- Keeps the round pin of a shut tailgate latch from rattling, and softens the end of the slam.
- It sits in a plastic pocket and must stay there without glue. Heights count from the pocket's base: 9 mm wide at the base, 6.6 mm at a waist 4 mm up, 7.4 mm at 7.8 mm up.
- The pocket is 8.6 mm deep along the pin, from its floor to a moving steel claw.
- The pin is 6 mm thick and comes down on the middle. Its lowest point rests 7.1 mm above the base when shut, and reaches 5.6 mm at the end of a slam, where steel stops it.
- Rain, mud, -40 to +80 °C, and lithium grease from the claw's faces.
- Needed: 30,000 a year.

EPDM stands the weather and the cold, but mineral oil swells it. The claw's lithium grease must therefore be one made with polyglycol oil, which EPDM stands. The bumper is one constant section, 7.8 mm long, pressed in a mould that parts at one end, and it leaves 0.8 mm to the claw.

The section follows the pocket's dovetail but is 0.3 mm larger on each side at base and waist, so it is pressed in and the waist holds it. Above the waist it narrows to 6 mm, which leaves the rubber room to bulge.

Its top is 7.8 mm above the base. The shut pin therefore squeezes it by 0.7 mm, and that push stops the rattle. At the end of a slam the squeeze is 2.2 mm. Solid rubber this short would resist that hard, so a slot of 3.2 x 2 mm runs through at the waist. It closes first, and the rubber stiffens just before the pin reaches steel.

CAD program (CadQuery, mm):

```python
"""Bumper. Its hole shuts before the pin reaches steel.
Y points up, and the pocket's base lies at Y = 12.5; Z counts from the pocket's floor toward the claw."""

import cadquery as cq

FLOOR = 1.5
DECK = 9.8
DOVETAIL, DOVETAIL_Y, NECK_X, NECK_Y, BUMPER_TOP, BUMPER_HOLE = 4.5, 12.5, 3.3, 16.5, 20.3, 2


def both_sides(*corners):
    """Corners (x, y) on the right, and back along their mirror image."""
    return list(corners) + [(-x, y) for x, y in reversed(corners)]


grip = 0.3
height = DECK - FLOOR - 0.5

bumper = (
    cq.Workplane("XY")
    .polyline(
        both_sides(
            (DOVETAIL + grip, DOVETAIL_Y + 0.1),
            (NECK_X + grip, NECK_Y + 0.1),
            (NECK_X - grip, BUMPER_TOP),
        )
    )
    .close()
    .extrude(height)
    .edges("|Z and (not <Y)")
    .fillet(2)
    .edges("|Z and <Y")
    .fillet(0.8)
)

hole = (
    cq.Workplane("XY")
    .center(0, NECK_Y)
    .slot2D(1.6 * BUMPER_HOLE, BUMPER_HOLE)
    .extrude(height)
)

result = bumper.cut(hole)
```
